- Floor of a switchboard's metering cubicle, above a cable trench. Damp, unheated room; openings should stay small. 100 a year.
- Datum: cubicle's front left corner on the ground; x right, y back, z up. Top face at z 70.
- Side walls: inner faces at x 1.9 and 548.1, with 5.2 mm holes at z 56, y 120 and 660 (left), 138 and 678 (right). On the right, at y 120 and 660, a neighbour's rivet heads stand in 1.1 mm. Front lips are 20 wide; rear lips begin at y 816.2.
- On top: rails at x 270 and 480 with three transformers, 3 x 3.4 l x 3.3 kg/l = 34 kg; heater, cut-out 40 x 60 at (130, 200); M10 earth bolt at (290, 775); wires to tie down.
- From below: earth strip 30 x 5 at (55, 775); grommet, hole 22, at (530, 32).
- Door hinge lug in front: x 457 to 520, z 55 to 60. The cable door, about 13 kg, stands on it, with its pin at (537, -16).
- Anchor nuts below, at x 30 and 520, need a spanner from the front, up to z 42.

The floor ties two walls together, carries 34 kg of transformers and the 13 kg door, and lets services through with small gaps. I make it from 1.9 mm steel sheet, laser-cut, folded and powder-coated, which needs no press tool.

Flanges of 24 mm at the sides and rear stiffen it. The side ones take four rivets. The transformers' middle is at (375, 460), so 0.68 of their weight goes to the right wall and 0.40 of that to its front rivet: 34 x 9.81 x 0.68 x 0.40 = 91 N. The door's pin puts 0.98 of the door's weight on the right wall too. As it stands ahead of both rivets there, the front one takes 1.29 of that: 13 x 9.81 x 0.98 x 1.29 = 161 N. So the right front rivet bears the most, about 252 N, still little for a 5 mm rivet. Beside the rivet holes are 9 mm holes; on the right the next cubicle's rivet heads reach into them.

The front flange is 66 mm deep and ends 4 mm above the ground. It screens the space under the floor and gives the hinge lug a face to be welded to. Two notches, 100 mm wide, let a spanner in to the anchor nuts. They stop at z 42, so 13 mm of sheet remains under the lug.

The earth strip gets a slot of 6.5 x 32, little more than its own section. A 12.7 mm hole locates the weld nut for the earth bolt, and four pairs of 5 mm holes take cable ties.

The part in build123d (millimetres):

```python
"""Floor A."""

from itertools import accumulate
from math import copysign, cos, radians, sin
from build123d import *

LEFT, RIGHT, FRONT, BACK, DOWN, UP = (-1, 0, 0), (1, 0, 0), (0, -1, 0), (0, 1, 0), (0, 0, -1), (0, 0, 1)
TURNS = {LEFT: (0, -90, 0), RIGHT: (0, 90, 0), FRONT: (90, 0, 0), BACK: (-90, 0, 0), DOWN: (180, 0, 0), UP: (0, 0, 0)}
CUT = Mode.SUBTRACT


def facing(way, x, y, z):
    """A place whose z axis points that way: where a screw's head or an instrument's face looks."""
    return Pos(x, y, z) * Rot(*TURNS[way])


def polar(radius, angle, about=(0, 0)):
    return about[0] + radius * cos(radians(angle)), about[1] + radius * sin(radians(angle))


T = 1.9  # 2 mm sheet
THICK = 4.76
PLATE = 6.35
RIVET_HOLE = 5.2
RIVET_RELIEF = 11
SCREW_PILOT = 3.8
BAYS = "ABCDE"
METERING = "A"
FUSED = "DE"
WIDTH = 550
DEPTH = 820
LENGTH = WIDTH * len(BAYS)
BAY_X = {bay: k * WIDTH for k, bay in enumerate(BAYS)}
WALL_REAR = DEPTH - T
LIP = 20
TRAY_LIP = 24
FLOOR_Z = 70
RAIL_Z = 1215
WALL_Y = 100
SPANNER_X, SPANNER_W, SPANNER_H = 26, 100, 42  # notches in the front flange through which the anchor nuts are reached
STAGGER = 18  # the right wall's rivets miss those of the next cubicle
FLOAT = 2.5
DUCT_D = 30
METER_W, INCOMER_W = 250, 450
FEEDER_W = (LENGTH - METER_W - INCOMER_W) / 4
SEAMS = list(accumulate((METER_W, INCOMER_W, *[FEEDER_W] * 4), initial=0))
PANEL_X = dict(zip(BAYS, SEAMS[1:]))
BREAKER_X = 305
HEATING_X = 342
SOCKET = (80, 1388)  # the switch spindle on its fascia
CENTRES = 90
SLANT = 60
SWITCH_AT = polar(CENTRES, SLANT + 180)
AXIS_X, AXIS_Z = SOCKET[0] - SWITCH_AT[0], SOCKET[1] - SWITCH_AT[1]
POLE_X = {bay: PANEL_X[bay] + AXIS_X - BAY_X[bay] for bay in BAYS}
POLE_PITCH, MIDDLE_POLE = 210, 460
POLES = [MIDDLE_POLE + k * POLE_PITCH for k in (-1, 0, 1)]
SPLIT = 40
FLANGE_T = 14
EARTH_X = -85
DECK_Z = AXIS_Z + SPLIT - FLANGE_T - PLATE
BAR_T = 7.94
BAR_X = 30
EARTH_BAR_Y = 775
EARTH_PAD_X = 60
SCREEN_XS, SCREEN_THREAD, NUT_PILOT = (-25, 15, 55), 8, 12.5
INSULATOR_Z = 670
INSULATOR_H = 130
CARRIER_X = BAR_X + BAR_T + INSULATOR_H
CABLE_X = 15
UPSTAND_X = 75
CLEAT_Z = 135
CT_Z = 225
GLAND_SCREWS = [(x, y) for x in (-40, 45) for y in (180, 738)]
HEATER_X, HEATER_Y, HEATER_CUTOUT = {bay: 130 if bay == METERING else 400 for bay in BAYS}, 200, (40, 60)
RISER_X, ENTRY_Y, GROMMET_Y, GROMMET_HOLE, TIE_HOLE, TIE_SPAN = 530, 32, 50, 22, 5, 12
BUS_Z = 1824
TROUGH_Z = 1240
HEATER_TIE_Z = 1675


def wall_rivets(side):
    """y and z of the rivets in the left (-1) or right (1) wall, by the piece that they hold."""
    shift = STAGGER if side > 0 else 0
    return {"floor": [(y + shift, FLOOR_Z - 14) for y in (120, 660)],
            "deck": [(y + shift, DECK_Z - 14) for y in (200, 740)],
            "front wall": [(28 + shift, RAIL_Z + 14), *((WALL_Y + T - 14, z + shift) for z in (1400, 1740))]}


def ties(bay):
    """Where a cubicle's sheets have two holes for a cable tie: the middle, the way of the bundle and the way that the sheet faces."""
    x, side = POLE_X[bay], -1 if bay == METERING else 1
    wall = {"low": (RISER_X, 1295, UP), "middle": (RISER_X, 1590, UP), "high": (RISER_X, 1690, UP), "top": (RISER_X, 1755, UP),
            "sensor tie": (x + 90, 1650, RIGHT), "heater tie": (RISER_X - 60, HEATER_TIE_Z, RIGHT),
            "trough left": (x + 140, TROUGH_Z, RIGHT), "trough right": (470, TROUGH_Z, RIGHT),
            "bus left": (70, BUS_Z, RIGHT), "bus in": (BREAKER_X - 50, BUS_Z, RIGHT), "bus out": (BREAKER_X + 50, BUS_Z, RIGHT),
            "bus right": (490, BUS_Z, RIGHT)}
    if bay == METERING:
        wall |= {"trough left": (315, TROUGH_Z, RIGHT), "meter tie": (205, 1310, UP), "heater tie": (400, 1662, RIGHT),
                 "bus out": (HEATING_X + 35, BUS_Z, RIGHT)}
    floor = {f"floor {k}": ((x - 140 if bay == METERING else x + EARTH_X, y - 130, FLOOR_Z), BACK, UP) for k, y in enumerate(POLES, 1)}
    places = {"Front wall": {key: ((u, WALL_Y, z), along, FRONT) for key, (u, z, along) in wall.items()},
              "Floor": floor | {"floor front": ((450, 60, FLOOR_Z), RIGHT, UP)},
              "Duct": {f"duct {k}": ((WIDTH - DUCT_D - T / 2, GROMMET_Y, 230 * k), UP, RIGHT) for k in range(1, 6)},
              "Carrier": {f"carrier {k}": ((x + side * (CARRIER_X + THICK), y - 65, INSULATOR_Z - 28), BACK, (side, 0, 0))
                          for k, y in enumerate(POLES, 1)},
              "Gland plate": {"upstand": ((x + UPSTAND_X, POLES[0] - 72, (CLEAT_Z + CT_Z) / 2 - 3), BACK, LEFT)}}
    return {piece: {key: Plane(*place) for key, place in listed.items()} for piece, listed in places.items()}


def on_wall(side, spots):
    return [facing(RIGHT, WIDTH, y, z) if side > 0 else facing(LEFT, 0, y, z) for y, z in spots]


def front(y):
    """The sketch plane at y, seen from the front. It extrudes toward the viewer."""
    return Plane.XZ.offset(-y)


def pad(plane, u0, u1, v0, v1, radius, amount, mode=Mode.ADD, draft=0):
    """A rectangle with round corners, extruded."""
    with BuildSketch(plane) as outline:
        with Locations(((u0 + u1) / 2, (v0 + v1) / 2)):
            RectangleRounded(u1 - u0, v1 - v0, radius)
    extrude(outline.sketch, abs(amount), dir=plane.z_dir * copysign(1, amount), taper=draft, mode=mode)


def prism(plane, corners, amount, radius=0, mode=Mode.ADD):
    with BuildSketch(plane) as outline:
        Polygon(*corners, align=None)
        if radius:
            fillet(outline.vertices(), radius)
    extrude(outline.sketch, amount, dir=plane.z_dir, mode=mode)


def discs(plane, spots, diameter, amount, mode=Mode.ADD):
    with BuildSketch(plane) as outline:
        with Locations(*spots):
            Circle(diameter / 2)
    extrude(outline.sketch, amount, dir=plane.z_dir, mode=mode)


def holes(places, diameter, reach=8):
    """Holes along each place's z axis, so far to both sides of it."""
    with Locations(*places):
        Cylinder(diameter / 2, 2 * reach, mode=CUT)


def tie_holes(piece, bay=FUSED[0], datum=Pos()):
    holes([datum.inverse() * tie.location * Pos(0, s * TIE_SPAN / 2) for tie in ties(bay)[piece].values() for s in (-1, 1)], TIE_HOLE)


def tray(plane, way, u0, u1, v0, v1, closed=False, t=T, **flanges):
    """A sheet with its outer face on the plane and flanges toward that way (1 or -1), bent at a radius of t.

    A flange (left, right, low, high) is its outside height, or (height, from, to). Closed corners leave a hairline.
    """
    bend = 2 * t
    a0, a1 = u0 + bend * ("left" in flanges), u1 - bend * ("right" in flanges)
    b0, b1 = v0 + bend * ("low" in flanges), v1 - bend * ("high" in flanges)
    prism(plane, [(a0, b0), (a1, b0), (a1, b1), (a0, b1)], way * t)
    edges = {"left": (u0, plane.x_dir), "right": (u1, -plane.x_dir), "low": (v0, plane.y_dir), "high": (v1, -plane.y_dir)}
    for side, size in flanges.items():
        (edge, inward), upright = edges[side], side in ("left", "right")
        height, start, end = size if isinstance(size, tuple) else (size, b0, b1) if upright else (size, a0, a1)
        middle = (edge, (start + end) / 2) if upright else ((start + end) / 2, edge)
        across = Plane(plane.from_local_coords(middle), x_dir=inward, z_dir=inward.cross(plane.z_dir * way))
        with BuildSketch(across) as corner:
            with Locations((bend, bend)):
                Circle(bend)
                Circle(t, mode=CUT)
            Rectangle(bend, bend, align=Align.MIN, mode=Mode.INTERSECT)
        extrude(corner.sketch, (end - start) / 2, both=True)
        length = end - start + 2 * (t - 0.2) * closed
        prism(across.offset(-length / 2), [(0, bend), (t, bend), (t, height), (0, height)], length)


def rivet_holes(piece):
    """In both side flanges: holes for its rivets, and room for the heads of the next cubicle's."""
    for whose, diameter in ((1, RIVET_HOLE), (-1, RIVET_RELIEF - 2)):
        holes([at for side in (-1, 1) for at in on_wall(side, wall_rivets(whose * side)[piece])], diameter)


def spanner_notches(face):
    for x in (SPANNER_X, WIDTH - SPANNER_X - SPANNER_W):
        pad(face, x, x + SPANNER_W, -10, SPANNER_H, 5, T, CUT)


bay = "A"

x, top = POLE_X[bay], Plane.XY.offset(FLOOR_Z)
with BuildPart() as floor:
    tray(top, -1, T, WIDTH - T, 0, WALL_REAR - T, left=TRAY_LIP, right=TRAY_LIP, high=TRAY_LIP,
         low=(FLOOR_Z - 4, LIP + 0.5, WIDTH - LIP - 0.5))
    if bay == METERING:  # for the station's earth strip and its control cables
        pad(top, EARTH_PAD_X - 8.5, EARTH_PAD_X - 2, EARTH_BAR_Y - 16, EARTH_BAR_Y + 16, 1, -T, CUT)
        discs(top, [(RISER_X, ENTRY_Y)], GROMMET_HOLE, -T, CUT)
    else:
        discs(top, [(x + u, EARTH_BAR_Y) for u in SCREEN_XS], SCREEN_THREAD + 2 * FLOAT, -T, CUT)
        pad(top, x + CABLE_X - 40, x + CABLE_X + 40, POLES[0] - 50, POLES[2] + 50, 10, -T, CUT)
        discs(top, [(x + u, y) for u, y in GLAND_SCREWS], SCREW_PILOT, -T, CUT)
    discs(top, [(x + EARTH_X, EARTH_BAR_Y)], NUT_PILOT + 0.2, -T, CUT)
    with Locations((HEATER_X[bay], HEATER_Y, FLOOR_Z)):
        Box(*HEATER_CUTOUT, 2 * T, mode=CUT)
    tie_holes("Floor", bay)
    spanner_notches(front(T))
    rivet_holes("floor")

result = floor.part
```
